An exhaust fan's drive stands on two shelves between upright 40 mm square rails, whose centres are 125 mm either side of the middle and which leave 210 mm between them. The lower shelf carries two pillow blocks and the upper one a 15 kg motor, and one design should serve both, 4,000 a year. With heights taken from the shelf's top and lengths from the rails' inlet face, downstream positive: M10 rail bolts lie 71.5 and 141.5 mm down; bearing bolts, M10, at ±52.5 mm across, -114.5 and +115.5 mm along; motor bolts, M8, at ±70 mm across, -93.5 and +31.5 mm along; and a belt tensioner's M10 bolt goes through the side, 25 mm down and 84.5 mm upstream. The downstream bearing presses down with about 350 N, and both shafts must stay parallel.

Both shafts are parallel if both shelves take their direction from the same surface, so I give the shelf feet that lie flat on the rails' inlet faces.

The body is a U of 3 mm galvanised sheet, 208 mm wide to pass between the rails and 280 mm long. Its sides are 40 mm deep. They stay that shallow back to the relief slot beside the feet, 128 mm from the downstream bearing. There 350 N × 128 mm is 45 N·m, and the two sides alone, at 1,600 mm³, see 28 MPa. Upstream of the rails there is room, so the sides deepen to 161 mm as gussets and run into the feet.

All holes for bearings, motor and tensioner are in every bracket. The few that stay empty cost less than a second part would.

It is laser cut. The feet are bent first, then the U, and a round-ended relief slot separates the foot's bend from the shallow side.

CAD program (CadQuery, mm):

```python
"""Drive bracket. A shelf between the rails, its top on y = 0, with a foot on each: one carries the bearings, the other the motor.

z runs downstream, and the rails' inlet face is at z = 54.5.
"""

import cadquery as cq

M8_HOLE = 9
M10_HOLE = 11
WALL = 4.5
PAD_Z = 99
RAIL = 40
RAIL_X = 125
RAIL_Z = PAD_Z - WALL - RAIL / 2
RAIL_HOLES, RAIL_FACE = (108, 178), RAIL_Z - RAIL / 2  # the drive brackets are bolted flat on this face, which squares both shafts
SHELF_T, SHELF_HALF, SHELF_FROM, SHELF_TO, SHELF_SKIRT = 3, 104, -85, 195, 40
SHELF_FOOT, SHELF_DEEP, SHELF_HEEL, SHELF_RELIEF = 52, 161, 0, 42  # the foot's edges under the top; Z of the gusset's heel and of the relief
BLOCK_H = 36.5
BLOCK_BOLTS = (-52.5, 52.5)
BLOCK_Z = (-60, 170)
SHELF_HOLES = tuple(BLOCK_H - y for y in RAIL_HOLES)  # below the shelf's top
MOTOR_Z = -95
MOTOR_FOOT_HOLES = [(x, z) for x in (-70, 70) for z in (56, 181)]
MOUNT_DROP = 25
MOUNT_Z = -30

BEND = 2 * SHELF_T  # outer radius of the bends
SHELF_KNEE = RAIL_FACE - BEND  # where a foot's bend starts
INNER = SHELF_HALF - SHELF_T  # the skirts' inner faces
FLAT = SHELF_HALF - BEND  # where the top's bends start

# the top and both skirts, bent from one sheet
channel = (
    cq.Workplane("XY", origin=(0, 0, SHELF_FROM))
    .moveTo(-SHELF_HALF, -SHELF_DEEP)
    .lineTo(-SHELF_HALF, -BEND)
    .tangentArcPoint((-FLAT, 0), relative=False)
    .lineTo(FLAT, 0)
    .tangentArcPoint((SHELF_HALF, -BEND), relative=False)
    .lineTo(SHELF_HALF, -SHELF_DEEP)
    .lineTo(INNER, -SHELF_DEEP)
    .lineTo(INNER, -BEND)
    .tangentArcPoint((FLAT, -SHELF_T), relative=False)
    .lineTo(-FLAT, -SHELF_T)
    .tangentArcPoint((-INNER, -BEND), relative=False)
    .lineTo(-INNER, -SHELF_DEEP)
    .close()
    .extrude(SHELF_TO - SHELF_FROM)
)

# A skirt in (y, z): deep where it carries the foot.
shelf_side = (
    cq.Workplane("YZ")
    .moveTo(0, SHELF_FROM)
    .lineTo(0, SHELF_TO)
    .lineTo(-SHELF_SKIRT, SHELF_TO)
    .lineTo(-SHELF_SKIRT, SHELF_RELIEF)
    .threePointArc(
        (-(SHELF_SKIRT + SHELF_FOOT) / 2, SHELF_RELIEF - (SHELF_FOOT - SHELF_SKIRT) / 2),
        (-SHELF_FOOT, SHELF_RELIEF),
    )
    .lineTo(-SHELF_FOOT, SHELF_KNEE)
    .lineTo(-SHELF_DEEP, SHELF_KNEE)
    .lineTo(-SHELF_DEEP, SHELF_HEEL)
    .lineTo(-SHELF_SKIRT, SHELF_FROM)
    .close()
    .moveTo(-MOUNT_DROP, MOUNT_Z)
    .circle(M10_HOLE / 2)
    .extrude(RAIL_X, both=True)
)

# a foot, bent outward from the skirt onto the rail
foot = (
    cq.Workplane("XZ", origin=(0, -SHELF_FOOT, 0))
    .moveTo(INNER, SHELF_RELIEF)
    .lineTo(INNER, SHELF_KNEE)
    .tangentArcPoint((INNER + BEND, RAIL_FACE), relative=False)
    .lineTo(RAIL_X + RAIL / 2, RAIL_FACE)
    .lineTo(RAIL_X + RAIL / 2, RAIL_FACE - SHELF_T)
    .lineTo(INNER + BEND, RAIL_FACE - SHELF_T)
    .tangentArcPoint((SHELF_HALF, SHELF_KNEE), relative=False)
    .lineTo(SHELF_HALF, SHELF_RELIEF)
    .close()
    .extrude(SHELF_DEEP - SHELF_FOOT)
)

shelf = channel.intersect(shelf_side).union(foot).union(foot.mirror("YZ"))

top_holes = (
    cq.Workplane("XZ")
    .pushPoints([(x, z) for x in BLOCK_BOLTS for z in BLOCK_Z])
    .circle(M10_HOLE / 2)
    .pushPoints([(x, MOTOR_Z + z) for x, z in MOTOR_FOOT_HOLES])
    .circle(M8_HOLE / 2)
    .extrude(SHELF_T + 1)
)
foot_holes = (
    cq.Workplane("XY", origin=(0, 0, RAIL_FACE))
    .pushPoints([(s * RAIL_X, y) for s in (-1, 1) for y in SHELF_HOLES])
    .circle(M10_HOLE / 2)
    .extrude(-(SHELF_T + 1))
)

result = shelf.cut(top_holes).cut(foot_holes)
```
